Seven cables climb from the robot's base into its control box, and I need something to guide them between the two plates. Take the underside of the lower plate as zero. That plate is painted steel, from 0 to 10 mm, with a 30.2 mm hole. The upper plate is aluminium, from 34 to 39 mm, with a 30.6 mm hole on the same axis. The upper plate is lowered into place after your part is fitted.

The cables are one of 7 mm, one of 6 mm, four of 4 mm and one of 3 mm. The thickest carries the 24 V battery supply at up to 30 A. They must not rub on the plates' edges as the robot drives. Nothing may stand above the upper plate or below the lower one. Dry indoor use; 60 a year.

The part has to keep live cables off two metal edges, so it should be an insulator with a smooth bore. PVC tube is that already. It only needs sawing to length and the edges of its bore rounding.

An outside diameter of 30 mm leaves 0.2 mm in the lower hole, which suits glue, and 0.6 mm in the upper one, so that plate drops over it easily. The length is 39 mm, flush with both outer faces, so both edges are covered and nothing stands proud. Left as sawn, the bore would end in sharp corners, on which the cables can chafe as the robot drives. Both inner edges are therefore rounded to 1 mm after sawing, before any cable goes in; that leaves 0.5 mm of the wall flat at each end.

The 1.5 mm wall leaves a 27 mm bore, or 573 mm². The seven cables fill 124 mm² of it, about a fifth, so they can be drawn through one after another.

The part in build123d (millimetres):

```python
"""Cable duct."""

import functools
import math
from build123d import *

DECK_Z = 198
DUCT_D = 30
DUCT_WALL = 1.5
DUCT_ROUND = 1  # both edges of the bore, so that the cables don't chafe
BOX_Z = 232
FLOOR_T = 5


def chamfered(outline):
    """An outline of (r, z) or (r, z, chamfer) as plain corners."""
    out = []
    for k, (r, z, *size) in enumerate(outline):
        for other in (outline[k - 1], outline[(k + 1) % len(outline)]) if size else ():
            run = math.hypot(other[0] - r, other[1] - z)
            out.append((r + (other[0] - r) * size[0] / run, z + (other[1] - z) * size[0] / run))
        out += [] if size else [(r, z)]
    return out


def half_section(outline):
    with BuildSketch(Plane.XZ) as sketch:
        with BuildLine():
            Polyline(*chamfered(outline), close=True)
        make_face()
    return sketch.sketch


def sleeve(bore, outside, low, high, edge=0.0):
    corner = (edge,) if edge else ()
    return [(bore / 2, low, *corner), (outside / 2, low, *corner), (outside / 2, high, *corner), (bore / 2, high, *corner)]


def drill(*sets):
    """Cuts sets of holes from the part that is being built."""
    for holes in sets:
        r, mouth = holes.d / 2, max(holes.sink, holes.d) / 2
        outline = [(0, 0.5), *([(mouth + 0.5, 0.5), (r, r - mouth)] if holes.sink else [(r, 0.5)]), (r, -holes.depth)]
        if holes.tapped and holes.blind:
            outline += [(holes.pilot / 2, -holes.depth), (holes.pilot / 2, -holes.pilot_depth), (0, -holes.pilot_depth - 0.3 * holes.pilot)]
        else:
            outline += [(0, -holes.depth - 0.3 * holes.d * holes.blind)]
        cutter = turned(tuple(outline))
        add([place * Rot(0, 0, 90) * cutter for place in holes.places], mode=Mode.SUBTRACT)


@functools.cache
def turned(outline):
    with BuildPart() as part:
        revolve(half_section(outline), Axis.Z)
    return part.part


def lathe_piece(outline, holes=()):
    with BuildPart() as part:
        revolve(half_section(outline), Axis.Z)
        drill(*holes)
    return part.part


FLOOR_TOP = BOX_Z + FLOOR_T
DUCT_L = FLOOR_TOP - DECK_Z
bore = DUCT_D - 2 * DUCT_WALL
outside = DUCT_D
length = DUCT_L

with BuildPart() as duct:
    add(lathe_piece(sleeve(bore, outside, 0, length)))
    fillet(duct.edges().filter_by(GeomType.CIRCLE).group_by(SortBy.RADIUS)[0], DUCT_ROUND)

result = duct.part
```
